A gearmotor hangs its pinion downward beside the big gear of a vehicle lift. You are asked for the piece that holds it, 2,000 a year.

Datum: pinion axis on the lift base's top face; y points to the lift axis, 150 mm away.
- Base: M8 clearance holes at (±60, ±18), 6 mm dowels at (±60, 0).
- Big gear: 254 over its teeth, from z = 10 to 30.
- Gearmotor: pilot 50 × 3, four M5 threads on 70, standing at 65.2° from x and every 90° on. Below its mounting face the pinion, 54 across, starts at 5 mm, and the shaft's end parts reach 41 mm.

The tooth force is 340 N at the rated lift force. The centre distance must survive removal and refitting. The motor sits above, and nothing may touch the gears.

The base's holes put a leg at each end and leave the pinion free between them. I mill it as a bridge from a 6061-T6 block: 140 long, legs 20 thick, deck 10 thick. Two dowels keep the centre distance.

It is 42 mm high, so the shaft's end clears the base by 1 mm. The pinion then reaches above the deck's underside. A recess 56 across and 6 deep gives it 1 mm above and around, and leaves 4 mm of deck there.

Legs and deck need different widths. The turned M5 pattern, with countersunk heads, reaches 37 mm from the middle, so the deck is 82 wide. Legs that wide would cut into the big gear: their corners would lie 120 mm from its axis, and its teeth reach 127. At 60 wide the corners lie at 130. The deck passes 2 mm above the gear.

CAD program (CadQuery, mm):

```python
"""Lift bracket."""

import cadquery as cq

PITCH = {3: 0.5, 4: 0.7, 5: 0.8, 6: 1, 8: 1.25}
CLEAR = {3: 3.4, 4: 4.5, 5: 5.5, 6: 6.6, 8: 9}
SUNK_HEAD = 2.24  # ISO 10642 head, in diameters
UP = (True, True, False)
DOWEL_D = 6
REDUCER_PILOT_D = 50
REDUCER_BOLTS = (70, 4, 45)
LIFT_TEETH = 125
LIFT_DRIVE_TURN = -7 * 360 / LIFT_TEETH  # the bracket stands seven teeth round the big gear, while the gearmotor stays square to the vehicle
BRACKET, BRACKET_T, BRACKET_LEG, BRACKET_SCREWS = (140, 60, 62), 10, 20, (60, 18)
LIFT_BRACKET_H, PINION_RECESS = 42, (56, 6)  # the lift's pinion has its teeth next to the reducer
LIFT_DECK_W = 82  # the deck takes the gearmotor's turned bolt circle; the legs stay narrow, clear of the lift gear
BRACKET_DOWEL_IN = 8


def underside(z=0):
    """A face that looks down; x stays and y turns round."""
    return cq.Workplane(cq.Plane(origin=(0, 0, z), xDir=(1, 0, 0), normal=(0, 0, -1)))


def tap_drill(d):
    return round(d - PITCH[d] + 0.01, 1)


def tapped(places, d, depth):
    """Blind tapped holes, drilled three pitches deeper than their thread."""
    return places.cboreHole(tap_drill(d), d, depth, depth + 3 * PITCH[d])


def bracket_blank(height, deck=BRACKET[1]):
    """A bridge with the gearmotor's seat; each leg has two threads and a dowel hole."""
    bracket = (
        cq.Workplane("XY")
        .box(*BRACKET[:2], height, centered=UP)
        .cut(
            cq.Workplane("XY").box(
                BRACKET[0] - 2 * BRACKET_LEG, BRACKET[1], height - BRACKET_T, centered=UP
            )
        )
        .union(
            cq.Workplane("XY", origin=(0, 0, height - BRACKET_T)).box(
                BRACKET[0], deck, BRACKET_T, centered=UP
            )
        )
        .copyWorkplane(underside())
        .pushPoints([(0, 0)])
        .hole(REDUCER_PILOT_D)
    )
    x, y = BRACKET_SCREWS
    bracket = tapped(bracket.copyWorkplane(underside()).rarray(2 * x, 2 * y, 2, 2), 8, 20)
    return (
        bracket.copyWorkplane(underside())
        .pushPoints([(x, 0), (-x, 0)])
        .hole(DOWEL_D + 0.02, BRACKET_DOWEL_IN + 2)
    )


seat = underside(LIFT_BRACKET_H - BRACKET_T)

result = (
    bracket_blank(LIFT_BRACKET_H, LIFT_DECK_W)
    .copyWorkplane(seat)
    .pushPoints([(0, 0)])
    .hole(*PINION_RECESS)
    .copyWorkplane(seat)
    # seen from below, the bolt circle turns the other way
    .polarArray(REDUCER_BOLTS[0] / 2, LIFT_DRIVE_TURN - REDUCER_BOLTS[2], 360, REDUCER_BOLTS[1])
    .cskHole(CLEAR[5], SUNK_HEAD * 5, 90)
)
```
